Short trigger pulses pass through this link from a pad on a ceramic plate to the gate of a thyristor chip. The chip's centre is the datum: the gate lies at (6.5, 6.5) on the chip's top, the chip's edge is at x 9, and the pad spans x 10.2 to 12.8 with its top 1.1 mm lower than the chip's. That edge can stand at 1,200 V against the gate, so at least 0.8 mm of gel must remain around it. A contact plate ends along the line x + y = 10 and must not be touched. Two go in each module, 80,000 a year, and they see -40 to 125 °C.

The link has to hop over a live edge and land lower on the other side. A flat strip would lie almost on that edge, so it rises 0.8 mm before it gets there. With the solder below it, the arch clears the chip by 0.9 mm.

The strip is copper, 1.6 x 0.3 mm. Its 0.48 mm² are ample for pulses, and thin metal yields when chip and ceramic expand differently. At 1.6 mm wide it stays 0.85 mm from the contact plate.

The flats are about 1.4 mm on the gate and 1.2 mm on the pad. The step of 1.1 mm matches the difference in height, so both solder layers are equal. It is notched, bent and parted in a progressive die, with inside radii of 0.3 mm.

The model, in CadQuery:

```python
"""Gate link, drawn where it lies in the module, but along Y.

Y is the brief's x plus 16.5, and X 0 is the brief's y 6.5. Z counts from the underside of the module's base; the chip's top is at 5.43.
"""

import math

import cadquery as cq

BASE_T = 3
SOLDER = 0.1  # each layer
CERAMIC_T = 0.63
FOIL_T = 0.3
FOIL_Z = BASE_T + SOLDER
CERAMIC_Z = FOIL_Z + FOIL_T
TRACK_Z = CERAMIC_Z + CERAMIC_T
COPPER_Z = TRACK_Z + FOIL_T
TOE_Z = COPPER_Z + SOLDER  # underside of all that is soldered to a track
CHIP_T = 0.4
SPACER_T = 0.5
LINK_W, LINK_T, LINK_R, LINK_ARCH = 1.6, 0.3, 0.3, 0.8
LINK_HEAD_X, LINK_RISE_X, LINK_FALL_X, LINK_TOE_X = 22, 23.6, 25.9, 29.2
CHIP_Z = TOE_Z + SPACER_T + SOLDER
PLATE_Z = CHIP_Z + CHIP_T + SOLDER
ARCH_Z = PLATE_Z + LINK_ARCH
LINK_LINE = [(y, z + LINK_T / 2) for y, z in [
    (LINK_HEAD_X, PLATE_Z), (LINK_RISE_X, PLATE_Z), (LINK_RISE_X + LINK_ARCH, ARCH_Z),
    (LINK_FALL_X, ARCH_Z), (LINK_FALL_X + ARCH_Z - TOE_Z, TOE_Z), (LINK_TOE_X, TOE_Z)]]
line = LINK_LINE
thickness = LINK_T
radius = LINK_R
width = LINK_W

# Both slopes are at 45 degrees, so every corner has the same mitre
mitre = thickness / 2 * math.tan(math.radians(22.5))
shifts = [0, -mitre, -mitre, mitre, mitre, 0]
top = [(y + s, z + thickness / 2) for (y, z), s in zip(line, shifts)]
bottom = [(y - s, z - thickness / 2) for (y, z), s in zip(line, shifts)]

bent = (
    cq.Workplane("YZ")
    .polyline(top + bottom[::-1])
    .close()
    .extrude(width / 2, both=True)
)

# Inside and outside of each bend
inside = [top[1], bottom[2], bottom[3], top[4]]
outside = [bottom[1], top[2], top[3], bottom[4]]
for corners, r in [(inside, radius), (outside, radius + thickness)]:
    for y, z in corners:
        bent = bent.edges(cq.selectors.NearestToPointSelector((0, y, z))).fillet(r)

result = bent
```
